Four locking fins on a robot's nose must swing together through 28°, driven by one small servo of 0.9 N m. Design the gear between them.

Zero is the top of the servo's horn. The horn is 16 mm across and has four M2 threads on a 12 mm circle, 2.8 mm deep; a longer screw would foul the servo. It stands in a 27.5 mm recess of a wall whose outer face lies at 1.6 mm. A cap closes the space at 8.4 mm. Each fin has a sector of a 17-tooth, module 1.5, 20° gear between 2.4 and 8.4 mm, its teeth 0.175 mm thinner than nominal, and turns on a pin 27.75 mm from the axis. Each has a tooth gap on the line to the axis when shut, and the pins stand in line with the horn's threads. Dry sand gets in. Three robots a year, one gear each.

The centre distance settles the tooth count: 2 × 27.75 / 1.5 − 17 = 20. Twenty divides by four, so a tooth points at every pin and all four fins mesh alike. They open 28° while the gear turns 24°.

At 15 mm pitch radius the servo's 0.9 N m gives 60 N, or 15 N a fin while all four share it. If sand jams one fin, a single tooth may take all 60 N. At its tip, 3.4 mm above a root 2.5 mm thick, and with 5.6 mm of width in mesh, that bends it with 60 × 3.4 × 6 / (5.6 × 2.5²) = 35 MPa. Sintered PA12 breaks at about 48 MPa, so the tooth holds, though with little to spare. I sinter the gear in PA12, lying flat so that each layer holds the whole tooth form. The flanks are 20° involutes with 0.35 mm of backlash, for printed teeth and some sand.

The teeth are 6 mm wide, from 2 to 8 mm, clear of both wall and cap. A 16 mm hub below them reaches down to the horn in the wall's recess. The screws seat 5.4 mm above the horn: an M2 × 8 then enters it by 2.6 mm, and its head stays sunk in the gear.

CAD program (build123d, mm):

```python
"""Latch gear. Z = 0 is the underside of the teeth, 2 mm above the top of the horn."""

import math
from build123d import *

UP = (Align.CENTER, Align.CENTER, Align.MIN)
DOWN = (Align.CENTER, Align.CENTER, Align.MAX)
CUT = Mode.SUBTRACT
SCREWS = {2: (3.8, 1.5, 2.3, 4.3), 2.5: (4.5, 2, 2.8, 5), 3: (5.5, 2.5, 3.4, 6)}
NOSE_WALL = 4.6
LATCH_HORN_D, LATCH_HORN_H, LATCH_HORN_PCD = 16, 3, 12
MODULE = 1.5
GEAR_TEETH = 20
BACKLASH = 0.35
FIN_T = 6
FIN_PLAY = 0.4
GEAR_SCREW_GRIP = 5.4  # the screws end within the horn, clear of the servo's case


def polar(r, degrees):
    return r * math.cos(math.radians(degrees)), r * math.sin(math.radians(degrees))


SIDES = (1, -1)
GEAR_HUB = NOSE_WALL + FIN_PLAY - LATCH_HORN_H
GEAR_SEATS = [Pos(*polar(LATCH_HORN_PCD / 2, 90 * i), GEAR_SCREW_GRIP - GEAR_HUB) for i in range(4)]


def screw_holes(seats, d, grip, sink):
    """A clearance hole under each seat and a counterbore over it."""
    with Locations(*seats):
        Cylinder(SCREWS[d][2] / 2, grip, align=DOWN, mode=CUT)
        if sink:
            Cylinder(SCREWS[d][3] / 2, sink, align=UP, mode=CUT)


def toothed(teeth, angles):
    """Involute teeth of 20 degrees about the origin, their middles at these angles, each on a wedge to the centre."""
    pitch = MODULE * teeth / 2
    base, root, tip = pitch * math.cos(math.radians(20)), pitch - 1.25 * MODULE, pitch + MODULE
    involute = lambda r: math.tan(a := math.acos(min(base / r, 1))) - a
    spread = lambda r: math.degrees((math.pi * MODULE - BACKLASH) / (4 * pitch) + involute(pitch) - involute(r))
    radii, step = (base, (pitch + base) / 2 + 0.45 * MODULE, tip), 180 / teeth
    with BuildSketch(mode=Mode.PRIVATE) as wheel:
        for a in angles:
            with BuildLine():
                for s in SIDES:
                    Polyline((0, 0), polar(root, a + s * step), polar(root, a + s * spread(base) * base / root), polar(base, a + s * spread(base)))
                    ThreePointArc(*[polar(r, a + s * spread(r)) for r in radii])
                Line(polar(tip, a - spread(tip)), polar(tip, a + spread(tip)))
            make_face()
    return wheel.sketch


with BuildPart() as gear:
    extrude(toothed(GEAR_TEETH, [i * 360 / GEAR_TEETH for i in range(GEAR_TEETH)]), amount=FIN_T, dir=(0, 0, 1))
    Cylinder(LATCH_HORN_D / 2, GEAR_HUB, align=DOWN)
    screw_holes(GEAR_SEATS, 2, FIN_T, FIN_T)

result = gear.part
```
